A photodiode on a small board measures the light that particles scatter sideways. This part carries the board and leads the light to it in the dark.

- It stands on a flat plate, against the upright side of an optical block. Light leaves the block horizontally, 28 above the plate, in a beam up to 6 wide.
- Two holes for M3 screws come up through the plate, 5.5 and 13.5 from the block's face, in line with the beam. The screws reach 6 above the plate.
- Board: 14 wide, 36 long. It is held by two M2.5 screws, 7 apart, 11 from the photodiode's centre. That centre stands 0.8 off the board, and must lie within 1 of the beam's axis.
- Light mirrored by the photodiode must not return into the block, where it would disturb other detectors.
- The case's side is 59.5 from the block's face.

What decides the shape is the mirrored light. A photodiode square to the beam would send it straight back, so the board's face slopes at 45 degrees. The reflection then goes down into the bore's wall. The price is a photodiode that looks 0.7 as large to the beam.

The part is a milled block of aluminium 6061, 14 wide like the board. Black anodising dulls the walls. A 10 mm bore at 28 leads from the block's face to the slope; it leaves 2 mm of wall at each side and room round the 6 mm beam.

Two M3 threads, 9 deep, go up from the base for the plate's screws. They end 14 below the bore, so no light gets in there. Two M2.5 holes, 7 deep, square to the slope, hold the board.

The foot reaches 33.5 from the block, which leaves about 26 to the case's side.

The model, in FreeCAD:

```python
"""Side housing. Origin on the plate, under the middle of the optical block, whose face is at x = -31.5; the light goes toward -x."""

import FreeCAD as App
import Part
from FreeCAD import Vector

BEAM = 28
BLOCK = (63, 60, 40)
SIDE_SCREWS = [(-37, 0), (-45, 0)]
SCATTER_HOLES = [(-3.5, -11), (3.5, -11)]
HOUSING_W = 14
SIDE_EYE = -48
X = Vector(1, 0, 0)
Y = Vector(0, 1, 0)
Z = Vector(0, 0, 1)


def bores(points, way, d, depth):
    """Cylinders to cut from the part, each going that way from a point on its surface."""
    return [Part.makeCylinder(d / 2, depth, point, way) for point in points]


SIDE_PLACE = App.Placement(Vector(SIDE_EYE, 0, BEAM), App.Rotation(-Y, X + Z, Z - X, "ZXY"))
SIDE_PLACE = SIDE_PLACE * App.Placement(Vector(0, 0.8, 0), App.Rotation())  # up the slope, as the photodiode stands 0.8 off its board: this brings its centre onto the beam's axis

start = -BLOCK[0] / 2
profile = [(SIDE_EYE - 17, 0), (start, 0), (start, BEAM + 10), (SIDE_EYE + 10, BEAM + 10), (SIDE_EYE - 17, BEAM - 17)]
outline = Part.makePolygon([Vector(x, -HOUSING_W / 2, z) for x, z in profile + profile[:1]])
housing = Part.Face(outline).extrude(Y * HOUSING_W)

holes = bores([Vector(start, 0, BEAM)], -X, 10, 30)
holes += bores([SIDE_PLACE.multVec(Vector(x, y, 0)) for x, y in SCATTER_HOLES], X - Z, 2.5, 7)
holes += bores([Vector(x, y, 0) for x, y in SIDE_SCREWS], Z, 3, 9)
housing = housing.cut(holes)

result = housing
Part.show(result)
```
